We need the roof of a small racing quadcopter, which also carries its battery.

It lies on eight 4 mm standoffs with M2.5 threads. From the frame's centre, x forward, they stand at (±19.5, ±7.5), (53, ±10) and (-55.2, ±10). Two camera plates push tabs up into it, 5 long and 2 thick, at (46.2, ±10.55). Between them a camera with a 14 mm lens pivots at x = 43.2, 10.8 mm below the roof, and must tilt up by 20 degrees.

The 120 g battery is held near the centre by a 15 mm strap and presses with 24 N in a hard landing. An SMA antenna socket needs a 7 mm hole near the tail. Propellers of 50.8 mm radius turn about (±56.2, ±67.0) and need 2 mm of air. Wires and straps touch the edges. Outdoor use, low weight, 2,000 a year.

The battery is the main load. Over the 39 mm between the middle standoffs, 24 N gives 18 MPa in 2 mm carbon sheet at the section through the strap slots, far below the 600 it bears.

The side slots are 18 x 2.2 mm, which passes the 15 mm strap; a third slot lies on the centre line. The plate is 26.5 mm wide there and at its ends, and steps in to 22.5 mm elsewhere. Its end corners stay 3 mm from the propellers.

Between the nose standoffs the edge is scooped back to x = 50.2. A straight front would stop the lens at about 16 degrees; the scoop lets it reach 25. Tab slots have 0.2 mm of play and relieved corners.

It is routed, with 0.6 mm chamfers round the outline on both faces where wires may rub. The strap slots are left square-edged, so their edges still need smoothing by hand. The windows save a little weight.

The model, in build123d:

```python
"""Top plate."""

import math
from build123d import *

PLATE_T = 2
PLATE_CHAMFER = 0.6
CORNER_R = 0.65  # tightest inside corner, a little over the finest cutter
M25_HOLE = 2.7
MID_POST = (19.5, 7.5)
NOSE_X, TAIL_X, END_POST_Y = 53, -55.2, 10
EAR_R = 3.25
BODY_HALF = END_POST_Y + EAR_R
SCOOP_R, SCOOP_DEPTH = 8, 2.8  # between the ears; its depth is from the standoffs' axes
WAIST_HALF, STEP_R, STEP_L = 11.25, 2, 4
STEPS_X = [32.5, 6.5, -20.5]  # where its edge steps in, out and in again
TAIL_BLEND_L = 5
ANTENNA_X, ANTENNA_D = -46.6, 7  # passes an SMA socket
SPADE = [(-26.3, 0, CORNER_R), (-31.8, 4.5, 1.5), (-34, 4.5, 1.5), (-36, 0, CORNER_R)]
STRAP_X, STRAP_PITCH, STRAP_W, STRAP_MID_L, STRAP_SIDE_L = -1, 7.7, 2.2, 22.5, 18
DART = [(27.8, 0, CORNER_R), (21.8, 1.3, 1), (18.3, 0, CORNER_R)]
LEAF = [(39.2, 5.4, 0.8), (38, 7.6, 1.1), (35.6, 7.1, 1.2), (32.6, 1.9, CORNER_R)]
CAMERA_GAP = 19.1  # the tabs' play lets the camera's screws draw it in to 18.9
CAMERA_Y = (CAMERA_GAP + PLATE_T) / 2
TAB_X, TAB_L = 46.2, 5
TAB_PLAY = 0.2
RELIEF_INSET = 0.4


def quadrants(x, y):
    return [(x, y), (-x, y), (-x, -y), (x, -y)]


END_POSTS = [(x, side * END_POST_Y) for x in (NOSE_X, TAIL_X) for side in (1, -1)]
POSTS = quadrants(*MID_POST) + END_POSTS
TAB_SLOTS = [(TAB_X, CAMERA_Y), (TAB_X, -CAMERA_Y)]
NOSE_SCOOP = (NOSE_X - SCOOP_DEPTH + SCOOP_R, 0, -SCOOP_R)
TAIL_SCOOP = (TAIL_X + SCOOP_DEPTH - SCOOP_R, 0, -SCOOP_R)


def outline(rounds):
    """A sketch bounded by rounds (x, y, radius), anticlockwise, and their common tangents; a negative radius is hollow."""
    spans = []
    for (xa, ya, ra), (xb, yb, rb) in zip(rounds, rounds[1:] + rounds[:1]):
        run = Vector(xb - xa, yb - ya)
        out = run.normalized().rotate(Axis.Z, -math.degrees(math.acos((ra - rb) / run.length)))
        spans.append((Vector(xa, ya) + out * ra, Vector(xb, yb) + out * rb))
    with BuildSketch() as sketch:
        with BuildLine():
            for (start, end), (following, _) in zip(spans, spans[1:] + spans[:1]):
                Line(start, end)
                TangentArc(end, following, tangent=end - start)
        make_face()
    return sketch.sketch


def both_sides(half):
    """The rounds of an outline that is symmetric about x, from those of its +y half."""
    return half + [(x, -y, r) for x, y, r in reversed(half) if y]


def tab_slot(tab_length):
    """The slot for a camera plate's tab, with relieved corners."""
    length, width = tab_length + TAB_PLAY, PLATE_T + TAB_PLAY
    with BuildSketch() as sketch:
        Rectangle(length, width)
        with Locations(quadrants(length / 2 - RELIEF_INSET, width / 2 - RELIEF_INSET)):
            Circle(CORNER_R)
    return sketch.sketch


def rims(part):
    """The outline's edges on both faces of a plate."""
    flats = part.faces().filter_by(Plane.XY)
    return [edge for face in flats for edge in face.outer_wire().edges()]


wide, narrow = (BODY_HALF - STEP_R, STEP_R), (WAIST_HALF + STEP_R, -STEP_R)
edge = []
for x, (before, after) in zip(STEPS_X, [(wide, narrow), (narrow, wide), (wide, narrow)]):
    edge += [(x + STEP_L / 2, *before), (x - STEP_L / 2, *after)]
half = [NOSE_SCOOP, (NOSE_X, END_POST_Y, EAR_R), *edge, (TAIL_X + TAIL_BLEND_L, *narrow), (TAIL_X, END_POST_Y, EAR_R), TAIL_SCOOP]
leaf, slot = outline(LEAF), tab_slot(TAB_L)
windows = [outline(both_sides(SPADE)), outline(both_sides(DART)), leaf, mirror(leaf, Plane.XZ)]
with BuildPart() as plate:
    extrude(outline(both_sides(half)), PLATE_T)
    chamfer(rims(plate), PLATE_CHAMFER)
    with BuildSketch():
        add(windows)
        with Locations((ANTENNA_X, 0)):
            Circle(ANTENNA_D / 2)
        with Locations((STRAP_X, 0)):
            SlotOverall(STRAP_MID_L, STRAP_W)
        with Locations((STRAP_X, STRAP_PITCH), (STRAP_X, -STRAP_PITCH)):
            SlotOverall(STRAP_SIDE_L, STRAP_W)
        with Locations(TAB_SLOTS):
            add(slot)
    extrude(amount=PLATE_T, mode=Mode.SUBTRACT)
    with Locations(POSTS):
        Hole(M25_HOLE / 2)

result = plate.part
```
